- Holds one solenoid tube to the face of a hydraulic valve body. The tube must come out without disturbing its neighbours, which sit 38 mm to either side.
- Datum: the body's face, on the tube's axis.
- Body: two M6 tapped holes at (12, 16) and (-12, -16) mm; an O-ring in a recess 28 mm across, which this part must cover.
- Tube: M22 x 1.5 male thread, ending 9.5 mm below a 27 mm collar that must seat 10 mm from the face. Directly under the collar is a 2 mm O-ring in a groove of 20 mm root, 2.65 mm wide.
- The coil begins 19.5 mm from the face.
- Oil inside at 10 bar, with peaks of 50 bar. Outdoors.
- Quantity: 16,000 a year.

At 50 bar the oil lifts the flange with 5 x 616 mm² = 3.1 kN. Two M6 screws share it, 1.5 kN each, well under the roughly 5 kN that 6 Nm of tightening gives.

The flange is a plate of S235, sawn from flat bar, milled, tapped and zinc plated. The collar's place makes it 10 mm thick. At 36 x 44 mm it leaves 2 mm to its neighbour. Taken as a beam between the screws, its section beside the centre hole sees 3,080 x 40 / 4 / 363 = 85 N/mm², safe for this steel.

The M22 thread runs right through, up to a 23.2 mm counterbore 2.65 mm deep. That squeezes the tube's O-ring from 2 to 1.6 mm, or 20%, and a tapered mouth lets the ring enter uncut. The screw holes are 6.6 mm, and the corners are chamfered 2.5 mm.

The part in CadQuery (millimetres):

```python
"""Flange."""

import cadquery as cq

SCREW_AT = [(12, 16), (-12, -16)]
SEAL_GAP = 1.6
SEAL_W = 2.65
LEAD_W, LEAD_L = 0.5, 0.85  # 30 degree lead-in for O-rings
FLANGE_W, FLANGE_H, FLANGE_T, FLANGE_CORNER, FLANGE_HOLE = 36, 44, 10, 2.5, 6.6
CORE_THREAD = 22
CORE_SEAL = (20, 2)
CORE_SEAL_D = CORE_SEAL[0] + 2 * SEAL_GAP

plate = (
    cq.Workplane("XY")
    .box(FLANGE_W, FLANGE_H, FLANGE_T, centered=(True, True, False))
    .edges("|Z")
    .chamfer(FLANGE_CORNER)
    .faces(">Z")
    .workplane(origin=(0, 0, FLANGE_T))
    .hole(CORE_THREAD)
    .pushPoints(SCREW_AT)
    .hole(FLANGE_HOLE)
)

# Seal bore with its lead-in
seal_bore = (
    cq.Workplane("XZ")
    .polyline(
        [
            (0, FLANGE_T - SEAL_W),
            (CORE_SEAL_D / 2, FLANGE_T - SEAL_W),
            (CORE_SEAL_D / 2, FLANGE_T - LEAD_L),
            (CORE_SEAL_D / 2 + LEAD_W, FLANGE_T),
            (0, FLANGE_T),
        ]
    )
    .close()
    .revolve(360, (0, 0, 0), (0, 1, 0))
)

result = plate.cut(seal_bore)
```
